- Holds the foot of a fixed gear axle in the moulded plastic floor of a servo.
- Floor: 1.8 mm thick, with a through seat of 4.98 ± 0.04 mm that has a 0.2 mm lead-in at the top. z = 0 at its upper face. The motor's face covers part of the seat's lower end at z −1.8.
- Axle: hardened pin of 1.99 mm, pressed in from above.
- A steel and brass gear turns on the axle just above, at up to about 4,400 rpm. It must not rub on the plastic, and its lower face runs at z 0.3.
- The axle pushes sideways with about 220 N at stall.
- Greased, dry room; 50,000 a year.

Pressed straight into the floor, the pin would load the plastic with 220 / (2 x 1.8) = 61 MPa. A bush of 5 mm bears on 1.35 mm of the floor, between the seat's lead-in and its own chamfer. That brings the pressure down to 220 / (5 x 1.35) = 33 MPa, and that is its main purpose. It is turned from C360 brass, which also makes a good thrust face for the gear.

- A flange, 5.8 mm across and 0.25 mm thick, rests on the floor. It sets the height, and leaves 0.05 mm to the gear, which can touch only brass.
- The length is 2 mm, so the lower end stops 0.05 mm above the motor's face.
- The bore is reamed to 1.97 mm, 0.02 mm tight on the pin, with a 0.3 mm countersink in the thrust face where the pin enters.
- A 0.2 mm chamfer at the lower end starts the bush in its seat.
- A straight knurl below the flange, 0.2 mm deep and 5.2 mm across the crests, holds the bush. With a plain outside of 5 mm it would be 0.02 mm loose in the widest seat, 5.02 mm; the crests bite at least 0.09 mm into the plastic on each side. The knurl is rolled into a 5 mm outside. In the widest seat its grooves have room for all the plastic that the 32 crests push aside. In the narrowest, 4.94 mm, the crests bite 0.13 mm and the grooves are open by only 0.07 mm, which is room for about 0.07² / 0.13² = 29% of it; for the rest the floor round the seat must give.

The model, in FreeCAD:

```python
"""Foot bush, drawn upside down: z = 0 at its thrust face, which stands 0.25 above the floor, and z = 2 at its lower end."""

import math
import FreeCAD as App
import Part
from FreeCAD import Vector

LEAD_IN = 0.3
PIN_PRESS_BORE = 1.97
BUSH_D = 5
BUSH_L = 2
BUSH_CHAMFER = 0.2
BUSH_KNURL, KNURL_TEETH = 0.2, 32  # depth of the knurl, half of it outside BUSH_D; its crests bite into the moulded seat
BUSH_PROUD, BUSH_FLANGE_D = 0.25, 5.8  # a bush's thrust face stands clear of the moulding; on the foot bush it is a flange


def polar(radius, angle):
    return radius * math.cos(angle), radius * math.sin(angle)


def polygon(points):
    return Part.Face(Part.makePolygon(points + points[:1]))


def turned(points, x=0):
    """A solid of revolution about an upright axis at x, from radius and z."""
    profile = polygon([Vector(x + r, 0, z) for r, z in points])
    return profile.revolve(Vector(x, 0, 0), Vector(0, 0, 1), 360)


def seat(d, mouth, floor, x=0, lead_in=LEAD_IN):
    """A round hole from z = mouth to z = floor, with a lead-in."""
    inward = math.copysign(lead_in, floor - mouth)
    return turned([(0, mouth), (d / 2 + lead_in, mouth), (d / 2, mouth + inward), (d / 2, floor), (0, floor)], x)


bore = PIN_PRESS_BORE
flange_d = BUSH_FLANGE_D

# Straight knurl, crest and groove by turns, with a chamfer at the lower end
knurl = [Vector(*polar((BUSH_D + side * BUSH_KNURL) / 2, (2 * k - side / 2) * math.pi / KNURL_TEETH), 0) for k in range(KNURL_TEETH) for side in (1, -1)]
bush = polygon(knurl).extrude(Vector(0, 0, BUSH_L))
bush = bush.cut(turned([(BUSH_D / 2 - BUSH_CHAMFER, BUSH_L), (BUSH_D / 2 + BUSH_CHAMFER, BUSH_L - 2 * BUSH_CHAMFER), (BUSH_D / 2 + BUSH_CHAMFER, BUSH_L)]))
bush = bush.fuse(Part.makeCylinder(flange_d / 2, BUSH_PROUD)).removeSplitter()
bush = bush.cut(seat(bore, 0, BUSH_L))

result = bush
Part.show(result)
```
